When a safety rope catches a cleaning robot, its full 45 L jug surges forward, and this part must stop it. The jug is 300 mm wide, has bottom edges rounded by 20 mm at the sides and 22 mm at the front, and stands on a 6 mm mat on a deck of 1.5 mm aluminium sheet. It pushes with 985 N at each of two places, 110 mm either side of the middle and 28 mm above the deck. The mat runs on 12 mm ahead of the jug's front, 184 mm wide there; it widens to 248 mm between 16 and 90 mm behind that front. Rails on the deck begin 162 mm either side of the middle. The jug's tap, 47 mm across, is centred 80 mm above the deck, and the jug is lifted in and out over the stop. Outdoor use; 50 a year.

The thin deck is the weak neighbour here, so the stop has to spread its tipping moment over a long base. It is one folded angle of 5 mm 5052, laser-cut, 320 mm wide, with a wall 52 mm high that ends below the tap.

Two feet run 180 mm back under the jug's sides, each held by three M5 screws at 24, 130 and 170 mm. They taper from 64 to 20 mm wide to pass beside the mat, and a gap 192 mm wide and 12 mm high lets the mat's front through under the wall. At 5 mm thick, the feet stay below the jug's underside. The screws' button heads reach 7.8 mm above the deck, but lie under the jug's rounded sides, which are 13 mm up there.

The load's moment about the feet is 1,970 N x 25.5 mm = 50 N m. If the section through the first screws took it all, 455 mm³ would see 110 MPa, which 5052-H32 bears. The wall also has a notch under the tap, 80 mm wide at its floor.

The model, in OpenSCAD:

```openscad
// Jug stop. Front wall of the cradle: it bridges the mat, and has a notch under the tap. x = 0 is the face toward the jug.

$fn = 96;
eps = 0.1;

SIDES = [-1, 1];
CLEAR_M5 = 5.5;  // ISO 273
MAT_U = 124;
MAT_TONGUE_U = 92;
STOP_T = 5;
STOP_U = 160;
STOP_H = 52;
STOP_GAP_H = 12;
// long feet spare the thin deck
STOP_FOOT = 180;
STOP_TAPER = [16, 90];
STOP_SCREW_XS = [24, 130, 170];
STOP_SCREW_U = 150;
CORNER_R = 5;
BEND_R = 1.25 * STOP_T;  // inside radius

heel = MAT_TONGUE_U + 4;
half = [
    [STOP_TAPER[0], heel],
    [STOP_TAPER[1], MAT_U + 8],
    [STOP_FOOT, 2 * STOP_SCREW_U - STOP_U, CORNER_R],
    [STOP_FOOT, STOP_U, CORNER_R],
    [-STOP_T - eps, STOP_U]
];

function xy(c) = [c[0], c[1]];
function unit(v) = v / norm(v);

// Points of an arc of radius r that rounds corner p between neighbours a and b.
function arc(a, p, b, r) =
    let (
        u = unit(a - p),
        v = unit(b - p),
        h = acos(u * v) / 2,
        inward = unit(u + v),
        along = unit(v - u),
        centre = p + inward * r / sin(h),
        n = ceil($fn * (180 - 2 * h) / 360)
    )
    [for (i = [0 : n])
        let (t = (90 - h) * (2 * i / n - 1))
        centre + r * (along * sin(t) - inward * cos(t))];

// A polygon; a third number rounds that corner.
module outline(corners) {
    n = len(corners);
    polygon([
        for (i = [0 : n - 1])
            let (c = corners[i])
            each len(c) > 2
                ? arc(xy(corners[(i + n - 1) % n]), xy(c), xy(corners[(i + 1) % n]), c[2])
                : [c]
    ]);
}

// Section of the folded sheet, with x and z.
module section() {
    outline([
        [-STOP_T, STOP_H + eps],
        [-STOP_T, 0, BEND_R + STOP_T],
        [STOP_FOOT + eps, 0],
        [STOP_FOOT + eps, STOP_T],
        [0, STOP_T, BEND_R],
        [0, STOP_H + eps]
    ]);
}

// Front view, with y and z: the gap over the mat and the notch under the tap.
module front() {
    difference() {
        outline([
            [-STOP_U, -eps],
            [STOP_U, -eps],
            [STOP_U, STOP_H, CORNER_R],
            [-STOP_U, STOP_H, CORNER_R]
        ]);
        translate([-heel, -1])
            square([2 * heel, STOP_GAP_H + 1]);
        outline([[-46, STOP_H + 1], [-40, 22, 8], [40, 22, 8], [46, STOP_H + 1]]);
    }
}

// Plan view: the two tapered feet.
module plan() {
    outline(concat(half, [
        for (i = [len(half) - 1 : -1 : 0])
            let (c = half[i])
            len(c) > 2 ? [c[0], -c[1], c[2]] : [c[0], -c[1]]
    ]));
}

difference() {
    intersection() {
        rotate([90, 0, 0])
            linear_extrude(height = 2 * (STOP_U + eps), center = true)
                section();
        translate([-STOP_T - 1, 0, 0])
            rotate([90, 0, 90])
                linear_extrude(height = STOP_T + STOP_FOOT + 2)
                    front();
        translate([0, 0, -1])
            linear_extrude(height = STOP_H + 2)
                plan();
    }
    for (x = STOP_SCREW_XS, s = SIDES)
        translate([x, s * STOP_SCREW_U, -eps])
            cylinder(d = CLEAR_M5, h = STOP_T + 2 * eps);
}
```
